Please design the bracket that fixes a sensor board to the end of a standing motor axle. z = 0 is the board's back, and the axle's end face is at z 4.4.

The axle is 15 across with a 6.2 bore, M2 threads on a 10.2 circle at 90° and 255°, and a slot across its end, 2.5 wide, 0.8 deep, centred at y 0.8. A circlip starts at z 5.6. The board is 32 across and 1 thick, with 2.2 screw holes on a 20.4 circle at 90° and 270°, and 1.5 peg holes at (11, 1.5) and (-8, 7.5). Four 0.7 mm cores come out of the bore and leave toward -x behind the board. Their plug, 8.4 x 1.4 in section, must pass through.

The shell turns round it, with a bore of 38 that narrows to 28 above z 4.1. The bracket must stay within 0.5° of its true angle after service. It is hot there, up to 95 °C, and needs a flame-retardant grade. 5,000 a year.

Repeatable angle is the main task. A tongue 2.4 wide fits the axle's off-centre slot with 0.1 play over a 15 mm tip, which allows about 0.4° either way. The slot's offset and the uneven screw angles let the holder go on one way only. A lip of 15.1 bore centres it on the axle and stops 0.3 short of the circlip.

The body is a disc 26 across and 2 thick, which clears the turning shell's 28 mm bore by 1 mm. Two posts 2.4 high take the board's screws in 1.7 holes, for thread-forming screws. Two smaller rests end in 1.4 mm pegs for the board's uneven holes, so the board cannot be turned round either.

A slot of 10.4 x 4.6 passes the plug. A channel 5.6 wide and 0.6 deep gives the four cores room to run out behind the board. Injection moulding in glass-filled PA6 V0 forms all of this in one piece that needs no machining.

The part in CadQuery (millimetres):

```python
"""Encoder holder. Its lip centres it on the axle's tip and its tongue clocks it there; z = 0 is the back of the board."""

from math import cos, radians, sin, tan
import cadquery as cq

EDGE = 0.3
DRAFT = 3
BEARING_6002, LOWER_Z = (15, 32, 9, 20.4), 13.5
CLIP_GROOVE_W = 1.1
CLIP_LAND = 1.1
TIP_SCREW_PCD = 10.2
TIP_SCREW_TURNS = (90, 255)
TIP_SLOT_W, TIP_SLOT_DEPTH, TIP_SLOT_Y = 2.5, 0.8, 0.8  # across the tip and off its centre; it clocks the holder
AXLE_Z = LOWER_Z - CLIP_GROOVE_W - CLIP_LAND
BOARD_T = 1
BOARD_Z = 6.9
BOARD_SCREW_PCD = 20.4
BOARD_HOLE_D = 2.2
BOARD_PEGS = [(11, -1.5), (-8, -7.5)]
BOARD_PEG_D = 1.4
HOLDER_D, HOLDER_T, HOLDER_LIP_D, HOLDER_LIP_H, HOLDER_PLAY = 26, 2, 17.6, 0.9, 0.1
POST_D, POST_HOLE_D, REST_D, HOLDER_SLOT = 4.8, 1.7, 2.6, (10.4, 4.6)  # the slot passes the plug
CHANNEL_W, CHANNEL_DEPTH = 5.6, 0.6  # leads the cores out behind the board
HOLDER_Z = AXLE_Z - HOLDER_T  # the face that its screws bear on


def slope(length, angle=DRAFT):
    return length * tan(radians(angle))


def turned(x, y, angle):
    a = radians(angle)
    return x * cos(a) - y * sin(a), x * sin(a) + y * cos(a)


TIP_SCREWS = [turned(TIP_SCREW_PCD / 2, 0, angle) for angle in TIP_SCREW_TURNS]

under, top = HOLDER_Z - BOARD_Z, AXLE_Z - BOARD_Z
r, lip, pilot = HOLDER_D / 2, HOLDER_LIP_D / 2, (BEARING_6002[0] + HOLDER_PLAY) / 2

holder = (
    cq.Workplane("XZ")
    .moveTo(0, under)
    .lineTo(r, under)
    .lineTo(r, top)
    .lineTo(lip + 0.4, top)
    .tangentArcPoint((lip, top + 0.4), relative=False)
    .lineTo(lip, top + HOLDER_LIP_H)
    .lineTo(pilot, top + HOLDER_LIP_H)
    .lineTo(pilot, top)
    .lineTo(0, top)
    .close()
    .revolve(360, (0, 0, 0), (0, 1, 0))
)

tongue = cq.Workplane("XY", origin=(0, TIP_SLOT_Y, top)).box(
    pilot + lip, TIP_SLOT_W - HOLDER_PLAY, TIP_SLOT_DEPTH - HOLDER_PLAY, centered=(True, True, False)
)
holder = holder.union(tongue)

post = cq.Solid.makeCone(POST_D / 2 - slope(under, 1), POST_D / 2, under)
post_places = cq.Workplane("XY").pushPoints([(0, BOARD_SCREW_PCD / 2), (0, -BOARD_SCREW_PCD / 2)])
holder = holder.union(post_places.eachpoint(post)).cut(post_places.circle(POST_HOLE_D / 2).extrude(top))

rest = cq.Solid.makeCone(REST_D / 2 - slope(under, 1), REST_D / 2, under)
peg = cq.Solid.makeCone(BOARD_PEG_D / 2 - 0.1, BOARD_PEG_D / 2, BOARD_T, pnt=cq.Vector(0, 0, -BOARD_T))
peg_places = cq.Workplane("XY").pushPoints([(x, -y) for x, y in BOARD_PEGS])
holder = holder.union(peg_places.eachpoint(rest)).union(peg_places.eachpoint(peg))

holder = (
    holder.edges("%CIRCLE")
    .filter(lambda e: abs(e.Center().z - under) < 0.01 and e.radius() < POST_D)
    .fillet(EDGE)
)

holder = holder.cut(cq.Workplane("XY").pushPoints(TIP_SCREWS).circle(BOARD_HOLE_D / 2).extrude(top))

slot = (
    cq.Workplane("XY", origin=(0, 0, under))
    .placeSketch(cq.Sketch().rect(*HOLDER_SLOT).vertices().fillet(1))
    .extrude(HOLDER_T + TIP_SLOT_DEPTH, taper=-1)
)
channel = cq.Workplane("XY", origin=(-r, 0, under)).box(
    r, CHANNEL_W, CHANNEL_DEPTH, centered=(False, True, False)
)
holder = holder.cut(slot).cut(channel)

result = holder
```
